This plate rides up and down in a palletizing robot and carries the foot pivot of its rear boom. Datum: the pivot's middle, 70 mm in front of the plate's front face; x to the right, z up.

- Rear: four runners centred at x = ±150, z = -10 and -140, each with four M8 at ±20. Nothing may stand proud in front of them.
- Front: two pivot blocks, M12 at (±92, ±58), 8 mm dowels at (±92, ±22).
- Front: the nut housing, M10 at (-128, -70), (-194, -95) and (-194, -45), 10 mm dowels at (-194, -70) and (-174, -70). Peak force 15.8 kN along z, on the ball screw's axis at x = -161, 52 mm in front of the plate's front face.
- Buffers at the travel ends: faces at z = 91 (x = -180) and z = -206 (x = -55). They are met by 12 mm pads, each on an M8 screw, with 5 mm to spare and up to 40 kN.
- Limit sensors face the rear at x = 195.
- The boom, 138 mm wide, leans back up to 35° through the plate's plane.
- At the bottom, a sensor and leads stand between x = -10 and 80, up to z = -180.

100 a year.

Runners and pivot blocks need two parallel faces, so the carriage is one S235 plate, laser-cut and ground on both sides to 18.6 mm. Holes are then reamed, counterbored and tapped.

The outline is 410 mm wide, so that its edge covers the sensors at x = 195. It runs from z = -189 to 74, which leaves room for the pads and their 5 mm. An M8 thread in each edge holds a pad. The upper edge is cut down to z = 10 over a width of 148 mm, 5 mm clear of the boom on each side. An arch in the lower edge, up to z = -125, passes over the leads.

The runner screws' heads are sunk 8.6 mm, which hides an 8 mm head and leaves 10 mm of plate under it. The nut's force goes through two 10 mm dowels in shear. Its line passes 13 mm beside the nearer one and 33 mm beside the other, so the nearer takes 15.8 kN x 33 / 20 = 26.1 kN, and the other 10.3 kN the opposite way. 26.1 kN / 78.5 mm² = 332 MPa is too much for soft pins: both dowels must be hardened, to ISO 8734. The plate's hole bears 26.1 kN / (10 x 18.6 mm²) = 140 MPa, which S235 stands. The screws only clamp.

The model, in CadQuery:

```python
"""Lift carriage, drawn lying on its rear face: y is the brief's z, and z runs from the rear face (0) to the front face."""

import cadquery as cq

T19 = 19.05
PITCH = {3: 0.5, 4: 0.7, 5: 0.8, 6: 1, 8: 1.25, 10: 1.5, 12: 1.75, 16: 2, 20: 2.5}
CLEAR = {3: 3.4, 4: 4.5, 5: 5.5, 6: 6.6, 8: 9, 10: 11, 12: 13.5, 16: 17.5, 20: 22}
SLIP = 0.03  # added to a hole that a dowel is pushed into by hand
TIGHT = 0.02
SHOULDER = 2  # the height of a milled edge that locates a part
DOWEL_D = 8
BIG_DOWEL_D = 10


def corners(x, y, about=(0, 0)):
    return [(about[0] + i * x, about[1] + j * y) for i in (1, -1) for j in (1, -1)]


LIFT_ENDS = (505, 825)
DECK_TOP = 174
RING_H = 70
RING_Z = DECK_TOP - SHOULDER
TABLE_Z = RING_Z + RING_H - SHOULDER
TABLE_TOP = TABLE_Z + T19
RAIL_X = 150
RUNNER_BOLTS = corners(20, 20)
LIFT_RUNNERS = corners(RAIL_X, 65, (0, -75))
BLOCK_X = 79
BLOCK_MID = 13
BLOCK_BOLT = 58
BLOCK_DOWEL = 22
BLOCK_BOLTS, BLOCK_DOWELS = corners(BLOCK_X + BLOCK_MID, BLOCK_BOLT), corners(BLOCK_X + BLOCK_MID, BLOCK_DOWEL)
BUFFER_L = 40
OVERTRAVEL = 5
STRIKE_T = 12
STRIKE_X = (-55, -180)
LIFT_CARRIAGE_W = 410
CARRIAGE_T = 18.6
RUNNER_SINK = 8.6
LIFT_CARRIAGE_Z = (TABLE_TOP + BUFFER_L + OVERTRAVEL + STRIKE_T - LIFT_ENDS[0], 74)
LIFT_SCREW = (-161, 198)
LIFT_HOUSING_Z = -108
LIFT_HOUSING_BOLTS, LIFT_HOUSING_DOWELS = [(33, 38), (-33, 13), (-33, 63)], [(-33, 38), (-13, 38)]  # the dowels carry the lift's force in shear
FORK = 50  # half the gap between a fork's cheeks
FORK_OUT = FORK + T19


def tapped(body, d, points, depth, on):
    """Blind threads, drilled three pitches deeper."""
    return (
        body.copyWorkplane(cq.Workplane(on))
        .pushPoints(points).hole(d, depth)
        .pushPoints(points).hole(d - PITCH[d], depth + 3 * PITCH[d])
    )


def moved(points, by):
    return [(x + by[0], y + by[1]) for x, y in points]


def runner_holes(runners):
    return [p for at in runners for p in moved(RUNNER_BOLTS, at)]


x, (low, high), gap, housing = LIFT_CARRIAGE_W / 2, LIFT_CARRIAGE_Z, FORK_OUT + 5, (LIFT_SCREW[0], LIFT_HOUSING_Z)
arch = [(-25, low), (-25, -125), (95, -125), (95, low)]  # over the waist's sensor and the lift sensors' leads
points = [(-x, low), *arch, (x, low), (x, high), (gap, high), (gap, 10), (-gap, 10), (-gap, high), (-x, high)]
outline = cq.Sketch().polygon([*points, points[0]]).vertices().fillet(5).reset()

part = (
    cq.Workplane("XY")
    .placeSketch(outline)
    .extrude(CARRIAGE_T)
    .copyWorkplane(cq.Workplane("XY", origin=(0, 0, CARRIAGE_T)))
    .pushPoints(runner_holes(LIFT_RUNNERS))
    .cboreHole(CLEAR[8], 14, RUNNER_SINK)  # the heads are sunk, so that nothing stands proud in front
    .pushPoints(moved(LIFT_HOUSING_BOLTS, housing))
    .hole(CLEAR[10])
    .pushPoints(moved(LIFT_HOUSING_DOWELS, housing))
    .hole(BIG_DOWEL_D + SLIP)
    .pushPoints(BLOCK_BOLTS)
    .hole(12)
    .pushPoints(BLOCK_DOWELS)
    .hole(DOWEL_D - TIGHT)
)
for at, edge in zip(STRIKE_X, LIFT_CARRIAGE_Z):
    part = tapped(part, 8, [(0, 0)], 15, cq.Plane((at, edge, CARRIAGE_T / 2), (1, 0, 0), (0, edge, 0)))

result = part
```
